Sixteen polyamide bristle tufts must lean apart when a rod pushes forward and close when it draws 12 mm back; this piece carries and turns them. The datum is the rear face of the retaining ledge, 58.4 mm inside and 65 mm outside. A skirt of 58.6 to 60.4 mm diameter presses from behind, 1.7 mm back. Outside the skirt there is room 63.9 mm across, reaching 4.6 mm back from the datum. When open, the rod's 9 mm washer sits 7.5 mm ahead of the datum, with a 9 mm hub flange 1.9 mm behind it and a 5 mm spigot between. The tufts are 3 mm thick, with fused beads 4.6 mm across and 1.2 mm high. Eight stand on a 23 mm circle, leaning out 26° when open, and eight on a 42 mm circle, leaning 20° and offset by 22.5°. All must turn in by about 29°. The spring gives 7.4 N when shut, and the motion must never snap. 100,000 a year.

One elastic moulding replaces sixteen hinges. It is TPE of 45 Shore A, in a grade that bonds to polyamide, moulded round the tufts' beads while a loose plate holds them at their angles. The beads lie wholly inside the rubber, with roughly 0.7 mm or more behind them, so they hold both ways.

The body is a 12° cone, 4.5 mm thick where the tufts stand. Near the edge it thins to a slanted web, 0.85 mm thick (1.2 mm along the axis), so the section turns there as a whole and takes every tuft with it: 12 mm at a lever of about 24.5 mm gives the 29°. The cone rises 3.8 mm, less than its own thickness, so it should move evenly and not snap over. I estimate that it resists with about 4 N when shut, which a sample must confirm.

The flange is 2.2 mm thick and gets squeezed by 0.5 mm. A lip round the outside of the skirt keeps it from pulling inward. The eye, also 2.2 mm, is squeezed by 0.3 mm, so the rod has no play.

The part in FreeCAD (millimetres):

```python
"""Diaphragm. Moulded open, round the tufts' beads. The cone is too shallow for its thickness to snap over, and the slanted web lets
its edge spread, so its whole section turns evenly. A lip behind the casing's skirt keeps the flange, which seals nothing.
The origin is on the axis, 0.6 mm behind the brief's datum, and z points forward, to the tufts' tips."""

import FreeCAD as App
import Part
from FreeCAD import Vector
from math import radians, tan

LID_R = 31.9
SKIRT_T = 0.9
DISC_T = 4.5
CONE = 12
THICK_R = (9, 24)
FLEX_R, WEB_R, WEB_RISE, WEB_T = 29, 27, 2, 1.2  # the web that it turns on
FLANGE_T = 2.2
LIP_H = 1.5
EYE_D = 5
EYE_T = 2.2
WASHER_D = 9
TUFTS, TUFT_D, TUFT_TIP_D = 8, 3, 7.5
BEAD_D = 4.6
BEAD_H = 1.2
RINGS = {"Inner": dict(r=11.5, tilt=26, length=92, first=180 / TUFTS),
         "Outer": dict(r=21, tilt=20, length=100, first=0)}
SLOPE = tan(radians(CONE))
CROWN = WEB_RISE + (WEB_R - THICK_R[0]) * SLOPE + DISC_T / 2


def turned(*corners):
    """A round body from the corners of its section: (r, z)."""
    points = [Vector(r, 0, z) for r, z in corners]
    section = Part.Face(Part.makePolygon(points + points[:1]))
    return section.revolve(Vector(0, 0, 0), Vector(0, 0, 1), 360)


def on_cone(r, above=0):
    """A point of the diaphragm's section, so far in front of its middle."""
    return r, WEB_RISE + (WEB_R - r) * SLOPE + above


def root(name, k):
    """Where a tuft stands in the diaphragm; z points along it."""
    ring = RINGS[name]
    r, z = on_cone(ring["r"])
    return (App.Placement(Vector(0, 0, 0), App.Rotation(Vector(0, 0, 1), ring["first"] + 360 / TUFTS * k))
            * App.Placement(Vector(r, 0, z), App.Rotation(Vector(0, 1, 0), ring["tilt"])))


def bundle(name):
    """A tuft's outline, from the bead that its filaments are fused to."""
    face, r = DISC_T / 2, TUFT_D / 2
    return turned((0, -BEAD_H), (r, -BEAD_H), (BEAD_D / 2, -BEAD_H / 2), (BEAD_D / 2, 0), (r, 0), (r, face + 1),
                  (TUFT_TIP_D / 2, face + RINGS[name]["length"]), (0, face + RINGS[name]["length"]))


web, face, edge, lip, rear = WEB_T / 2, DISC_T / 2, LID_R - 0.1, FLEX_R + SKIRT_T + 0.4, WEB_T / 2 - FLANGE_T
disc = turned((EYE_D / 2, CROWN), (EYE_D / 2, CROWN - EYE_T), (WASHER_D / 2, CROWN - EYE_T), *[on_cone(r, -face) for r in THICK_R],
              on_cone(WEB_R, -web), (FLEX_R - web, 0), (FLEX_R - web, rear), (lip, rear), (lip, rear - LIP_H), (edge, rear - LIP_H),
              (edge, web), (FLEX_R, web), on_cone(WEB_R, web), *[on_cone(r, face) for r in reversed(THICK_R)])
for name in RINGS:
    tuft = bundle(name)
    for k in range(TUFTS):
        tuft.Placement = root(name, k)
        disc = disc.cut(tuft)

result = disc
Part.show(result)
```
